Each push rod of a packing robot is a carbon tube, 18 mm outside, with a ball-jointed rod end at either end, and this piece joins the tube to one of them. Counting from the joint's centre along the rod, the tube begins at 60 mm, and the rod end's M10 right-hand shank ends at 48. A thin nut, 5 mm thick and 16 across flats, locks the shank and bears on this piece at 34. The rod's other end has a left-hand thread, so that turning the rod sets its length. The worst load, from a sideways shove on the tool, is 950 N along the rod with 75 N across it at the joint; in work a far smaller load reverses with every pick. The joint to the tube must not rely on glue alone. With eight in a robot, 2400 are needed a year.

Everything here is round about one axis, so it is turned from 6061 bar, with outside, glue seat and the thread's core hole in one chucking to keep tube and thread in line.

The nose is 16 mm, the size of the nut's flats, and swells over 11 mm to a 25 mm body. It is the weakest section: 950 N on 122 mm² gives 8 MPa, and 75 N at 34 mm adds 7.5. The thread is 17 deep for the shank's 14, which leaves 3 mm for adjustment.

At the other end the tube enters 34 mm into an 18.2 bore, a glue gap of 0.1 all round. Over 1920 mm² of bond the pull is only 0.5 MPa. A 4 mm cross hole, 12 mm from the mouth, takes a spring pin, so the tube stays in if the glue fails.

The thread's 8.5 mm core hole goes right through, and trapped air can leave as the tube is pushed in. Overall length is 60 mm.

CAD program (CadQuery, mm):

```python
"""Rod sleeve. The rod end screws into its nose at z = 0, and the tube is bonded in its mouth."""

import cadquery as cq

TAP_DRILL = {3: 2.5, 4: 3.3, 5: 4.2, 6: 5, 8: 6.8, 10: 8.5}
LEAD_IN = 0.5
GLUE_GAP = 0.2  # on the diameter
PIN_D = 10
ROD_D = 18
SLEEVE_D = 25
SLEEVE_L = 60
SLEEVE_NOSE_D = 16
SLEEVE_NOSE_L = 11
SLEEVE_DEEP = 34
SLEEVE_THREAD = 17
CROSS_PIN_D = 4
CROSS_PIN_IN = 12

cross_pin = (
    cq.Workplane("YZ", origin=(0, 0, SLEEVE_L - CROSS_PIN_IN))
    .circle(CROSS_PIN_D / 2)
    .extrude(SLEEVE_D, both=True)
)

sleeve = (
    cq.Workplane("XZ")
    .lineTo(0, SLEEVE_L)
    .lineTo(SLEEVE_D / 2, SLEEVE_L)
    .lineTo(SLEEVE_D / 2, SLEEVE_NOSE_L)
    .tangentArcPoint((SLEEVE_NOSE_D / 2, 0), relative=False)
    .close()
    .revolve(360, (0, 0, 0), (0, 1, 0))
    .faces(">Z")
    .workplane(origin=(0, 0, SLEEVE_L))
    .hole(ROD_D + GLUE_GAP, SLEEVE_DEEP)
    .faces(">Z")
    .edges()
    .chamfer(LEAD_IN)
    .faces("<Z")
    .workplane(origin=(0, 0, 0))
    .cboreHole(TAP_DRILL[10], PIN_D, SLEEVE_THREAD)
    .cut(cross_pin)
)

result = sleeve
```
